- The fixed jaw of a sprung clamp that holds a hand torch on a robot. The other jaw is a lever pressed by the thumb.
- Datum: torch axis at the clamp's middle; x along the torch, y toward the levers, z up.
- Torch: radius 16.6 here, tapering 1.5° toward +x; it rests on two glued rubber pads, 26 x 9 x 2.
- Hinge: steel pin, 3 diameter, along x at y 40, z 0. The lever's two cheeks are 21.8 apart inside.
- Spring: 11 outside, 1.1 wire, upright at y 58, lower end at z -8.5, 31 N.
- Support: a stalk with its face at x 0 and an M4 bolt along x at y 40, z -18; the jaw's eye sits on the +x side.
- The torch weighs under 200 g and is taken out often.
- Order quantity: one a year.

The spring works 18 mm behind the hinge and the torch 40 mm in front, so 31 N becomes 14 N on the torch and about 45 N on the pin. That is light work for printed nylon, which forms the curved plate, cheeks and eye in one piece.

Two seats tilted 25° make a V, so the torch centres itself. The seats also lean 1.5° along x, so the pads lie flat on the taper instead of gripping at one end.

The cheeks are 3 mm thick and fit inside the lever's with 0.3 mm a side. Their pin hole is 3.1 mm, which leaves a film for glue, so the pin stays put and the lever turns on it. A 12 mm pocket with a tapered peg 4 mm high keeps the spring from walking. The eye for the M4 bolt is 6 mm thick and 13 mm across, directly under the hinge.

CAD program (build123d, mm):

```python
"""Lower jaw."""

import math
from build123d import *

GLUE_GAP = 0.1  # round a steel pin in a printed hole
BODY_X = 37
BODY_ROWS = [(BODY_X, 17.9), (58, 17), (96, 16)]
CLAMP_X = 72
JAW_GAP = 35
JAW_T = 4
JAW_W = 31
LEVER_W = 28
JAW_PAD, PAD_VEE, PAD_OUT, PAD_SQUEEZE = (26, 9, 2), 25, 1.5, 0.2  # two strips make a V in each jaw, and follow the torch's taper
TORCH_TAPER = (BODY_ROWS[1][1] - BODY_ROWS[2][1]) / (BODY_ROWS[2][0] - BODY_ROWS[1][0])
PAD_R = BODY_ROWS[1][1] - TORCH_TAPER * (CLAMP_X - BODY_ROWS[1][0]) - PAD_SQUEEZE
HINGE_Y = 40
HINGE_D = 3
CLAMP_SPRING, SPRING_PEG = (11, 1.1, 58, -8.5, 16), 4  # outside, wire, y, lower seat, length: 31 N, which is 14 N on the torch, and 11 N with the jaws shut
KNUCKLE_Z = -18
KNUCKLE_T = 6
KNUCKLE_D = 13
SUB = Mode.SUBTRACT
BASE_UP = (Align.CENTER, Align.CENTER, Align.MIN)
FLIP = Rot(180, 0, 0)
UPPER_PADS = [Rot(-s * PAD_VEE, 0, 0) * Pos(0, s * PAD_OUT, PAD_R) * Rot(0, math.degrees(math.atan(TORCH_TAPER)), 0) * Rot(0, 0, 90 - 90 * s) for s in (-1, 1)]  # in the clamp; y points outward
LOWER_PADS = [FLIP * pad for pad in UPPER_PADS]


def block(x, y, z, mode=Mode.ADD):
    """A box between two values on each axis."""
    with Locations(Pos(*(sum(pair) / 2 for pair in (x, y, z)))):
        Box(*(abs(b - a) for a, b in (x, y, z)), mode=mode)


def rod(d, start, end, mode=Mode.ADD):
    """A cylinder from one point to another."""
    run = Vector(end) - Vector(start)
    with Locations(Plane(start, z_dir=run)):
        Cylinder(d / 2, run.length, align=BASE_UP, mode=mode)


def outline(plane, *steps):
    """A closed sketch through points; a pair of points is an arc through the first to the second."""
    with BuildSketch(plane) as sketch:
        with BuildLine():
            here = steps[0]
            for step in steps[1:]:
                if isinstance(step[0], tuple):
                    ThreePointArc(here, *step)
                    here = step[1]
                else:
                    Line(here, step)
                    here = step
            if here != steps[0]:
                Line(here, steps[0])
        make_face()
    return sketch.sketch


def jaw_plan(tip, end):
    """Wide over the torch, narrower along the lever."""
    a, b = JAW_W / 2, LEVER_W / 2
    with BuildSketch() as plan:
        with BuildLine():
            FilletPolyline((0, tip), (a, tip), (a, 4), radius=2)
            flank = TangentArc((a, 4), ((a + b) / 2, 16), tangent=(0, 1))
            TangentArc(flank @ 1, (b, 28), tangent=flank % 1)
            FilletPolyline((b, 28), (b, end), (0, end), radius=8)
            mirror(about=Plane.YZ)
        make_face()
    return plan.sketch


def pad_seats(pads, run_out):
    """Cuts the two faces of a jaw's V; they run on beyond the pads' outer edges by run_out."""
    length, width, thickness = JAW_PAD
    with Locations(*pads):
        block((-JAW_W, JAW_W), (-width / 2 - 0.2, width / 2 + run_out), (-3, thickness), SUB)


top, r, (d, wire, y, seat, length) = -JAW_GAP / 2, KNUCKLE_D / 2, CLAMP_SPRING
low = top - JAW_T
with BuildPart() as jaw:
    with BuildSketch(Plane.YZ):
        with BuildLine():
            belly = Spline((-15.5, -17.3), (-10, low + 0.8), (0, low), (9, low), (22, -17.5), (HINGE_Y, -11), (54, -11), (67, -11))
            inside = Spline((14.6, -12.3), (24, -11), (HINGE_Y, -6), (54, -5.5), (67, -7))
            Polyline(belly @ 0, (-14.6, -12.3), (-5, top), (5, top), inside @ 0)
            Line(belly @ 1, inside @ 1)
        make_face()
    extrude(amount=JAW_W, both=True)
    extrude(jaw_plan(-16.5, 66), amount=40, both=True, mode=Mode.INTERSECT)
    pad_seats(LOWER_PADS, 6)
    for s in (-1, 1):
        extrude(outline(Plane.YZ.offset(s * (LEVER_W / 2 - 4.9)), (21, -13), (HINGE_Y - 3, 3.4), ((HINGE_Y, 4.5), (HINGE_Y + 3, 3.4)), (60, -7.5), (HINGE_Y, -8)), amount=1.5, both=True)  # cheeks
    rod(d + 1, (0, y, seat), (0, y, seat + 5), SUB)  # the spring's seat and peg
    with Locations((0, y, seat)):
        Cone(d / 2 - wire - 0.4, d / 2 - wire - 0.8, SPRING_PEG, align=BASE_UP)
    extrude(outline(Plane.YZ, (HINGE_Y - r - 3, -10.5), (HINGE_Y - r, KNUCKLE_Z), ((HINGE_Y, KNUCKLE_Z - r), (HINGE_Y + r, KNUCKLE_Z)), (HINGE_Y + r + 2, -8.5), (HINGE_Y, -8.5)), amount=KNUCKLE_T, dir=(1, 0, 0))
    rod(4.5, (0, HINGE_Y, KNUCKLE_Z), (KNUCKLE_T, HINGE_Y, KNUCKLE_Z), SUB)
    rod(HINGE_D + GLUE_GAP, (-JAW_W, HINGE_Y, 0), (JAW_W, HINGE_Y, 0), SUB)

result = jaw.part
```
